A screw drive pushes a gantry along y through an M6 rod, with up to 700 N either way, and this piece passes the push to the gantry's foot. The foot's flat top has two M8 threads, 60 apart along y; take their midpoint as the origin. The rod runs along y at x 45 and 32.5 above the foot, coming from −y, and is held by a nut on each side of whatever it passes through. The drive's housing lies alongside: its wall begins at x 46 and is 22 high, and above it a cover begins at x 53. The foot is 70 wide, centred on the origin. Thirty a year.

The rod runs almost above the housing's wall, so the link needs a body on the foot and an ear that reaches over that wall. I mill it from 6061 bar.

The body is 44 × 90 mm and 42 mm high. Two M8 screws in counterbores clamp 30 mm of it. The ear stands at the far end, 20 mm thick along the push and 18 mm high. Its underside is 24 mm above the foot, 2 mm clear of the wall, and its tip ends at x 51, 2 mm short of the cover.

Bending at its root is 700 × 23 / (18 × 20² / 6) = 13 MPa, so it is far stronger than needed, and stiff. A 10.5 mm radius joins ear and body. The rod passes through a 6.6 mm hole, which leaves room to set it before the nuts are tightened.

The model, in FreeCAD:

```python
"""Drive link."""

import math

import FreeCAD as App
import Part
from FreeCAD import Vector

CLEARANCE = {3: 3.4, 4: 4.5, 5: 5.5, 6: 6.6, 8: 9.0, 12: 13.5}
COUNTERBORE = {3: 6.5, 4: 7.5, 5: 9.5, 6: 11.0, 8: 14.0}
BLOCK_H = 24
BED_DEPTH = 2
BASE_Z = 100
BED_Z = BASE_Z - BED_DEPTH
MID_X = -150  # centre line of gantry and table
LEG_SPAN = 850
LEG_XS = (MID_X - LEG_SPAN / 2, MID_X + LEG_SPAN / 2)
WALL_H = 66
NECK_Z = WALL_H + 1
WING_Z = 86
WING_HOLES = (100, 130)
ROD_Z = (NECK_Z + WING_Z) / 2
Y_UNIT_AT = (385, -625, BED_Z)
FOOT_T = 20
FOOT_Z = BED_Z + BLOCK_H
LEG_Z = FOOT_Z + FOOT_T
LINK_W = 44
LINK_L = 90
LINK_HOLES = 60
LINK_GRIP = 30
LINK_EAR, LINK_EAR_T = (12, 18), 20  # the rod pushes the gantry by this ear, and bends to any error between the unit and the gantry's rails
UP = Vector(0, 0, 1)
BACK = Vector(0, 1, 0)


def spots(points, z):
    """Places at these x, y on the face at z."""
    return [Vector(x, y, z) for x, y in points]


def holes(shape, places, d, depth, way=UP):
    """Cut holes into the faces at these places, which look along way."""
    return shape.cut([Part.makeCylinder(d / 2, depth, place, -way) for place in places])


def counterbores(shape, places, m, through, grip):
    shape = holes(shape, places, CLEARANCE[m], through)
    return holes(shape, places, COUNTERBORE[m], through - grip)


LINK_BOLTS = [(0, s * LINK_HOLES / 2) for s in (-1, 1)]
LINK_H = Y_UNIT_AT[2] + WING_Z - LEG_Z
LINK_ROD_X = Y_UNIT_AT[0] - WING_HOLES[1] / 2 - LEG_XS[1]
LINK_ROD = Vector(LINK_ROD_X, LINK_L / 2, Y_UNIT_AT[2] + ROD_Z - LEG_Z)

side, end, tip, ear = LINK_W / 2, LINK_L / 2, LINK_ROD_X + LINK_EAR[0] / 2, LINK_L / 2 - LINK_EAR_T
r = 10.5  # fillet between block and ear
bend_start = Vector(side, ear - r, 0)
bend_mid = Vector(side + r - r * math.sqrt(0.5), ear - r + r * math.sqrt(0.5), 0)
bend_end = Vector(side + r, ear, 0)
outline = Part.makePolygon([
    bend_end,
    Vector(tip, ear, 0),
    Vector(tip, end, 0),
    Vector(-side, end, 0),
    Vector(-side, -end, 0),
    Vector(side, -end, 0),
    bend_start,
])
bend = Part.Arc(bend_start, bend_mid, bend_end).toShape()
part = Part.Face(Part.Wire(outline.Edges + [bend])).extrude(Vector(0, 0, LINK_H))

# the ear passes over the Y unit's wall
part = part.cut(Part.makeBox(tip, LINK_L, LINK_H - LINK_EAR[1], Vector(side, -end, 0))).removeSplitter()
part = counterbores(part, spots(LINK_BOLTS, LINK_H), 8, LINK_H, LINK_GRIP)
part = holes(part, [LINK_ROD], CLEARANCE[6], LINK_EAR_T, BACK)

result = part.removeSplitter()
Part.show(result)
```
